Three points in a cabinet's air path are read by a pressure transmitter with a range of 1,000 Pa either way. At each one a 4 mm hose has to be joined to a stainless sheet wall, 2 or 2.5 mm thick. The hose comes with a push-in fitting that has an M5 male thread, 4 mm long, and an 8 mm hexagon. Nothing may stand out on the inner face, where air flows and cloths wipe. The joint must not leak, since the readings keep a toxic chamber below room pressure. 60 are needed a year.

A 2 mm sheet can't hold an M5 thread well, so each point gets a turned 316 boss welded to the outside. An 8 mm spigot, 2 mm long, centres it in the wall's hole. It ends flush in the thinner wall and half a millimetre below the surface in the thicker one, so nothing stands into the air.

The body is 14 mm across and 20 mm long. That length is for the weld: the thread takes only the outer 6 mm, so it starts 14 mm from the wall, clear of the heat that would distort it. The 4.2 mm tap drill goes right through and is the air passage too, so one drill does both. The boss is finished in one chucking, then parted off.

The part in CadQuery (millimetres):

```python
"""Pressure tap."""

import cadquery as cq

HOUSING = 2
COARSE = {3: 0.5, 4: 0.7, 5: 0.8, 6: 1, 8: 1.25, 16: 2}

PRESSURE_TAP = [(0, -HOUSING), (3.7, -HOUSING), (4, -1.7), (4, 0), (7, 0), (7, 19.5), (6.5, 20), (0, 20)]  # its thread lies clear of the weld's heat

nipple = (
    cq.Workplane("XZ")
    .polyline(PRESSURE_TAP)
    .close()
    .revolve(360, (0, 0, 0), (0, 1, 0))
    .faces(">Z")
    .workplane(origin=(0, 0, 0))
    .cboreHole(5 - COARSE[5], 5, 6)
)

result = nipple
```
